Background: a robot's electrical cabinet hangs under the deck and is opened from the side. This part is the face that the lid seals against.

- Covers the cabinet's front, 300 mm wide and 370 mm high. Back, sides, roof and floor are 2 mm steel, welded to it all round.
- The lid is 300 × 318 mm, level with the cabinet's lower edge. The top 52 mm stay closed, so that the lid comes straight off below the deck's edge.
- A mounting plate, 258 × 276 mm and centred on the lid, must pass through with its equipment.
- Foam gasket, 3 mm thick, squeezed to 2 mm. Lid screws are M4, in closed rivet nuts that need 6 mm holes.
- Showers and spray; opened often.
- Two a year.

A gasket seals best on a face without steps or seams. Lips folded from the cabinet's walls would meet in four corners, each of which would need filling and grinding. I cut the whole frame from one 2 mm DC01 sheet, the same steel as the walls, and it is welded on flat.

The opening is 260 × 278 mm, which gives the mounting plate 1 mm on each side. That leaves a 20 mm border for gasket and screws on three sides. Above, the border and the closed strip make 72 mm.

Eight 6 mm holes take the rivet nuts: one at each corner and one in the middle of each side. Neighbouring screws are at most 149 mm apart, which keeps the thin lid pressed on the foam. All holes lie in the middle of the 20 mm border.

Laser cutting makes outline, opening and holes together.

CAD program (build123d, mm):

```python
"""Control box front. The flat frame that the lid seals on, all round.

Here the sheet's inner face lies on z = 0; the origin is the middle of the lid, and y points up."""

import math
from typing import NamedTuple
from build123d import *

CABINET_BEAMS = (-85, 155, 220, 415)


class Cabinet(NamedTuple):
    """A box under the deck's beams. In its own frame the back lies on z = 0, y points up from the middle of the lid, and z toward the lid."""
    x: float
    side: int
    lid_y: float
    w: float
    h: float  # of the lid
    header: float  # the fixed strip over the lid, which lets it come straight off below the deck's edge
    deep: float
    beams: tuple  # that it hangs from
    hangers: tuple  # where along them
    studs: list  # of its mounting plate
    entries: dict  # name: its piece, the wall

    @property
    def top(self):
        return self.h / 2 + self.header


def both_sides(*points):
    return [(s * x, y) for x, y in points for s in (1, -1)]


WALL_T = 2
MARGIN = 20
CONTROL_BOX = Cabinet(35, -1, 390, 300, 318, 52, 170, CABINET_BEAMS[:2], (250, 360), both_sides((117, 20), (117, -126)), {
    "upper": ("Payload entry", "-x", 170, 95), "lower": ("Battery entry", "-x", -100, 110), "side box": ("Side entry", "+x", 170, 110),
    "back": ("Trunk entry", "back", 92, -45)})
COARSE = {3: 0.5, 4: 0.7, 5: 0.8, 6: 1, 8: 1.25, 10: 1.5, 12: 1.75}
Z = Vector(0, 0, 1)


def frame(origin, z=Z, x=None, y=None):
    """A place by its origin, its z axis and one other axis."""
    if y is not None:
        x = Vector(y).cross(Vector(z))
    return Plane(origin=origin, x_dir=x, z_dir=z).location


def rounding(before, corner, after):
    """Where the arc at a corner starts, passes and ends; a sharp corner is one point."""
    at = Vector(corner[:2])
    if len(corner) == 2:
        return [at]
    a, b = [(Vector(p[:2]) - at).normalized() for p in (before, after)]
    half = math.radians(a.get_angle(b)) / 2
    reach, rise = corner[2] / math.tan(half), corner[2] / math.sin(half) - corner[2]
    return [at + a * reach, at + (a + b).normalized() * rise, at + b * reach]


def outline(corners, plane=Plane.XY):
    """A sketch from corners (x, y), or (x, y, radius) where they are rounded."""
    if sum(a[0] * b[1] - b[0] * a[1] for a, b in zip(corners, [*corners[1:], corners[0]])) < 0:
        corners = corners[::-1]
    turns = [rounding(corners[k - 2], corners[k - 1], corner) for k, corner in enumerate(corners)]
    with BuildSketch(plane) as sketch:
        with BuildLine():
            for k, turn in enumerate(turns):
                Line(turns[k - 1][-1], turn[0])
                if len(turn) > 1:
                    ThreePointArc(*turn)
        make_face()
    return sketch.sketch


def spin(section, mode=Mode.ADD):
    """Turns a section of (radius, z) corners about z."""
    revolve(outline(section, Plane.XZ), Axis.Z, mode=mode)


def slab(w, h, z0, z1, radius=0, at=(0, 0), mode=Mode.ADD):
    """A block between two heights, with its upright edges rounded."""
    with BuildSketch(Plane.XY.offset(z0)) as sketch:
        with Locations(at):
            RectangleRounded(w, h, radius) if radius else Rectangle(w, h)
    extrude(sketch.sketch, z1 - z0, mode=mode)


class Bore(NamedTuple):
    """A drilled hole. kind: drill, flat (a counterbore), ream or tap; depth: of the full diameter, or of the thread."""
    at: tuple
    along: Vector
    d: float
    depth: float
    kind: str = "drill"
    blind: bool = False
    fine: float = 0

    @property
    def pitch(self):
        return self.fine or COARSE[self.d]

    @property
    def pilot(self):
        """Diameter and depth of the drill that goes first."""
        if self.kind == "drill":
            return self.d, self.depth
        if self.kind == "ream":
            return round(self.d - 0.5, 1), self.depth + 0.5
        return round(self.d - self.pitch + 0.01, 1), self.depth + 2.5 * self.pitch


def drill(bores):
    """Cuts the holes; a blind one has its pilot hole and the drill's point under it."""
    cutters = []
    for bore in bores:
        section = [(0, 0), (bore.d / 2, 0), (bore.d / 2, bore.depth), (0, bore.depth)]
        if bore.blind:
            d, deep = bore.pilot
            section[3:] = [*([(d / 2, bore.depth), (d / 2, deep)] if d < bore.d else []), (0, deep + 0.3 * d)]
        with BuildPart() as cutter:
            spin(section)
        cutters.append(frame(bore.at, bore.along) * cutter.part)
    if cutters:
        add(cutters, mode=Mode.SUBTRACT)


def lid_screws(box):
    """At the corners, and in the middle of each side that is longer than 250."""
    x, y = (box.w - MARGIN) / 2, (box.h - MARGIN) / 2
    return both_sides((x, y), (x, -y)) + ([(0, y), (0, -y)] if box.w > 250 else []) + (both_sides((x, 0)) if box.h > 250 else [])


def front_bores(box):
    """For the rivet nuts."""
    return [Bore((*p, 0), Z, 6, WALL_T) for p in lid_screws(box)]


def opening(box, z0, z1):
    slab(box.w - 2 * MARGIN, box.h - 2 * MARGIN, z0, z1, 3, mode=Mode.SUBTRACT)


box = CONTROL_BOX

with BuildPart() as front:
    slab(box.w, box.h + box.header, 0, WALL_T, at=(0, box.header / 2))
    opening(box, 0, WALL_T)
    drill(front_bores(box))

result = front.part
```
